- A trim piece on the chest of a toy cat. It frames a dark chest band and keeps children away from a screw.
- Datum: mid-plane x 0, y rearward, z up from the floor.
- It lies on the torso's skin, whose half width and lowest and highest z are 14.2, 35.5 and 61 at y -29.8; 22.8, 24.6 and 67 at y -21.3; 25.4, 20.6 and 74.6 at y -8.
- The band is 1 mm high. Its edge runs on each side through (21.5, -22, 59), (25.1, -19, 45.8), (19.3, -26.9, 39.3) and (0, -28, 29.9).
- The cat's collar, fitted afterwards, hangs over the band's upper edge.
- The screw's recess, about 5.4 mm across, opens in the right flank at y -17, z 41.
- The belly cover below, from z 26.6 down, must stay removable.
- Fingernails will try its edges.
- Yearly need: 100,000.

The recess lies just behind the band's edge, so the plate has to be widest at the flanks. It is a U-shaped strip: about 9 mm wide where it covers the recess, about 3 mm under the chest, and open at the top, where the collar hangs over the band. It ends above the belly cover, which stays free.

It is moulded in ABS, 1.3 mm thick, and follows the skin with 0.05 mm for glue. Glue rather than clips keeps a child from lifting it off the screw. It stands about 0.35 mm higher than the band, which shields the band's edge from fingernails at the flanks and below; the collar covers the upper edge. The inner edge keeps 0.1 mm from the band, so the two can be placed together. The tool's parting follows the curve of the chest and opens forward without a slide.

CAD program (CadQuery, mm):

```python
"""Chest plate."""

import math
import cadquery as cq

SEAM_GAP = 0.05  # between glued faces
TORSO = [(-33.4, 0, 49, 49, 0.03, 0.03), (-29.8, 14.2, 35.5, 61, 0.04, 0.04), (-21.3, 22.8, 24.6, 67, 0.06, 0.05),
         (-8, 25.4, 20.6, 74.6, 0.08, 0.06), (8, 25.4, 19.8, 80.8, 0.09, 0.07), (24, 24.9, 21, 83, 0.09, 0.075),
         (40, 24.3, 25, 82.6, 0.09, 0.08), (52.8, 22.6, 31.6, 79.8, 0.08, 0.08), (62.2, 15.2, 41, 73.2, 0.06, 0.06),
         (66.5, 0, 57.5, 57.5, 0.04, 0.04)]
CHEST_FOCUS = (0, 6, 44)
BAND_EDGE = [(0, -32.8, 54), (10, -31, 55), (17, -26.5, 57.5), (21.5, -22, 59), (23.8, -20.2, 56.3), (25.2, -19, 51),
             (25.1, -19, 45.8), (23.5, -22.6, 42.2), (19.3, -26.9, 39.3), (14.5, -28.6, 35.4), (8.5, -28.4, 31.6), (0, -28, 29.9)]
PLATE_EDGE = [(0, -33, 50), (13, -30.5, 51.5), (19.5, -25, 55.5), (22.4, -20, 59.8), (24, -17, 59), (25.8, -15, 53),
              (26.2, -14, 45), (25.3, -13.8, 38.6), (23.5, -19.5, 36.4), (19.8, -23.6, 33.2), (12.5, -25.6, 29.3), (0, -25.8, 27.5)]
PLATE_LAYER = (SEAM_GAP, 1.35)


def both_sides(half):
    """A whole outline from its half, which begins and ends on x = 0."""
    return [*half, *((-p[0], *p[1:]) for p in half[-2:0:-1])]


def eased(values, level=False):
    """A cubic curve through the values, as a function of their number. Level ends have no slope."""
    m = [0.0] * len(values)
    for _ in range(25):
        m[0] = 0 if level else (3 * (values[1] - values[0]) - m[1]) / 2
        for i in range(1, len(m) - 1):
            m[i] = (3 * (values[i + 1] - values[i - 1]) - m[i - 1] - m[i + 1]) / 4
        m[-1] = 0 if level else (3 * (values[-1] - values[-2]) - m[-2]) / 2

    def at(place):
        i = min(int(place), len(m) - 2)
        t = place - i
        return (1 + 2 * t) * (1 - t) ** 2 * values[i] + t * (1 - t) ** 2 * m[i] + t * t * (3 - 2 * t) * values[i + 1] + t * t * (t - 1) * m[i + 1]
    return at


def distances(points):
    """The way travelled along the points, at each of them."""
    run = [0.0]
    for a, b in zip(points, points[1:]):
        run.append(run[-1] + math.dist(a, b))
    return run


def closed_spline(points, parameters):
    edge = cq.Edge.makeSpline([cq.Vector(*p) for p in points], periodic=True, parameters=parameters)
    return cq.Wire.assembleEdges([edge])


def fan(half, focus, grow=0.0):
    """All that lies behind and in front of an outline on a skin, as seen from a focus inside the body."""
    focus = cq.Vector(*focus)
    points = [cq.Vector(*p) for p in both_sides(half)]
    wider = [p + (p - focus).cross(b - a).normalized() * grow
             for a, p, b in zip(points[-1:] + points, points, points[1:] + points[:1])]

    def seen(some, depth):
        return [(focus + (p - focus) * (depth / (focus.y - p.y))).toTuple() for p in some]

    spacing = seen(points, 50)
    parameters = distances(spacing + spacing[:1])
    wires = [closed_spline(seen(wider, depth), parameters) for depth in (10, 85)]
    return cq.Workplane(obj=cq.Solid.makeLoft(wires, True))


def sections(rows, points=32):
    """Rings of points through rows (y, half width, low, top, fullness below and above), closing to a dome at both ends."""
    middle_y, middle_z, below, above = (
        eased(values, level=True)
        for values in ([r[0] for r in rows], [(r[2] + r[3]) / 2 for r in rows], [r[4] for r in rows], [r[5] for r in rows]))
    width = eased([r[1] for r in rows])
    height = eased([(r[3] - r[2]) / 2 for r in rows])
    first, last, count = 0.14, len(rows) - 1 - 0.14, 2 * len(rows)
    rings = []
    for i in range(count):
        place = first + (last - first) * i / (count - 1)
        y, z, k0, k1, w, h = (f(place) for f in (middle_y, middle_z, below, above, width, height))
        fine = []
        for j in range(361):
            a = math.radians(90 + j)
            c, n = math.cos(a), math.sin(a)
            full = 1 + (k1 if n > 0 else k0) * (2 * c * n) ** 2
            fine.append((w * c * full, z + h * n * full))
        run = distances(fine)
        ring, k = [], 0
        for j in range(points):
            d = run[-1] * j / points
            while run[k + 1] <= d:
                k += 1
            t = (d - run[k]) / (run[k + 1] - run[k])
            (x0, z0), (x1, z1) = fine[k], fine[k + 1]
            ring.append(cq.Vector(x0 + (x1 - x0) * t, y, z0 + (z1 - z0) * t))
        rings.append(ring)
    return rings


def lofted(rings, offset):
    """The solid through rings of points, with its skin moved outward by offset."""
    n = len(rings[0])

    def across(ring):
        return ring[n // 2:] + ring[:n // 2]

    def middle(ring):
        return sum(ring, cq.Vector()) * (1 / n)

    padded = [across(rings[0]), *rings, across(rings[-1])]

    def normal(i, j):
        before, ring, after = padded[i:i + 3]
        way = (after[j] - ring[j]).normalized() + (ring[j] - before[j]).normalized()
        return way.cross(ring[(j + 1) % n] - ring[j - 1]).normalized()

    waist = len(rings) // 2
    outward = math.copysign(offset, normal(waist, 0).dot(rings[waist][0] - middle(rings[waist])))
    moved = [[p + normal(i, j) * outward for j, p in enumerate(ring)] for i, ring in enumerate(rings)]
    for i in (0, -1):
        flat = (rings[i][0] - rings[i][n // 2]).cross(rings[i][n // 4] - rings[i][-n // 4]).normalized()
        centre = middle(moved[i])
        moved[i] = [p - flat * (p - centre).dot(flat) for p in moved[i]]
    wires = [closed_spline([p.toTuple() for p in ring], list(range(n + 1))) for ring in moved]
    return cq.Workplane(obj=cq.Solid.makeLoft(wires))


def chest(offset):
    return lofted(sections(TORSO), offset)


def layer(skin, heights, outline):
    """What lies between two heights over a skin, inside an outline."""
    return skin(heights[1]).intersect(outline).cut(skin(heights[0]))


outline = fan(PLATE_EDGE, CHEST_FOCUS).cut(fan(BAND_EDGE, CHEST_FOCUS, 0.1))
plate = layer(chest, PLATE_LAYER, outline)

result = plate
```
